- Gives a small indoor robot car its grip.
- Datum: wheel axis and the wheel's middle plane; mm.
- The axis runs 21 above the floor.
- Hub: a drum 27 in diameter and 13.6 wide, with a 25.4 seat on each side of it out to 9 from the middle plane.
- The wheel turns in a deck opening that ends 24.3 ahead of and behind the axis, and 11 inboard of the middle plane.
- Load up to 5.1 N; drive force up to 2.3 N at the tread; 250 rpm.
- Fitted and changed by hand, without glue.
- Dry, smooth floors.
- Tooling may use loose cores but no side slides. The rubber may stretch by half at most when it leaves the tool.
- Output: 6,000 a year.

Grip on smooth floors and a tyre that stretches on by hand both point to natural rubber. The axis height sets the diameter at 42 mm. The width is 19 mm, which keeps 1.5 mm from the inboard edge of the opening.

The tyre is hollow to save weight. Its 2.6 mm side walls end in two beads of 24.4 mm bore, 1 mm under the hub's seats, so they grip with 4% stretch. The drum fits between them with 0.1 mm a side and stops the tyre walking off.

It is compression moulded in two halves round a loose mandrel that forms the cavity. The beads must then stretch over that mandrel. With a 3 mm crown the cavity is 36 mm across, and 36 / 24.4 is a stretch of 48%. A 2.6 mm crown would need 51%.

Eighteen zigzag grooves, 1.6 mm wide, and a 1 mm centre groove form the tread. The centre groove leaves 2 mm of rubber under it.

CAD program (CadQuery, mm):

```python
"""Tyre. A hollow tyre whose two beads sit either side of the hub's drum."""

import math
import cadquery as cq

TYRE_D = 42
TYRE_W = 19
TYRE_SHOULDER = 3
TYRE_WALL, TYRE_CROWN = 2.6, 3  # the beads stretch by less than half to leave the mould's mandrel
TREAD_COUNT, TREAD_W, TREAD_DEPTH, TREAD_SLANT, CENTRE_GROOVE = 18, 1.6, 1, 15, 1
SEAT_D = 25.4
BEAD_D = SEAT_D - 1  # stretched 4% onto its seat

r, inner_r, inner_w = TYRE_D / 2, TYRE_D / 2 - TYRE_CROWN, TYRE_W - 2 * TYRE_WALL

cavity = (
    cq.Workplane("XY")
    .cylinder(inner_w, inner_r)
    .edges("%CIRCLE")
    .fillet(TYRE_SHOULDER - TYRE_WALL + 0.5)
)
centre_groove = (
    cq.Workplane("XY", origin=(0, 0, -CENTRE_GROOVE / 2))
    .circle(r + TREAD_DEPTH)
    .circle(r - TREAD_DEPTH)
    .extrude(CENTRE_GROOVE)
)
tyre = (
    cq.Workplane("XY")
    .cylinder(TYRE_W, r)
    .edges("%CIRCLE")
    .fillet(TYRE_SHOULDER)
    .faces(">Z")
    .workplane(origin=(0, 0, 0))
    .hole(BEAD_D)
    .cut(cavity)
    .cut(centre_groove)
)

sweep_back = TYRE_W / 4 * math.tan(math.radians(TREAD_SLANT))
wave = [(sweep_back * (k % 2), (k - 2) * TYRE_W / 4) for k in range(5)]
groove = (
    cq.Workplane("YZ", origin=(r - TREAD_DEPTH + 0.1, 0, 0))
    .polyline([(y + TREAD_W / 2, z) for y, z in wave] + [(y - TREAD_W / 2, z) for y, z in wave[::-1]])
    .close()
    .extrude(2 * TREAD_DEPTH)
)
for k in range(TREAD_COUNT):
    tyre = tyre.cut(groove.rotate((0, 0, 0), (0, 0, 1), (k + 0.5) * 360 / TREAD_COUNT))

result = tyre
```
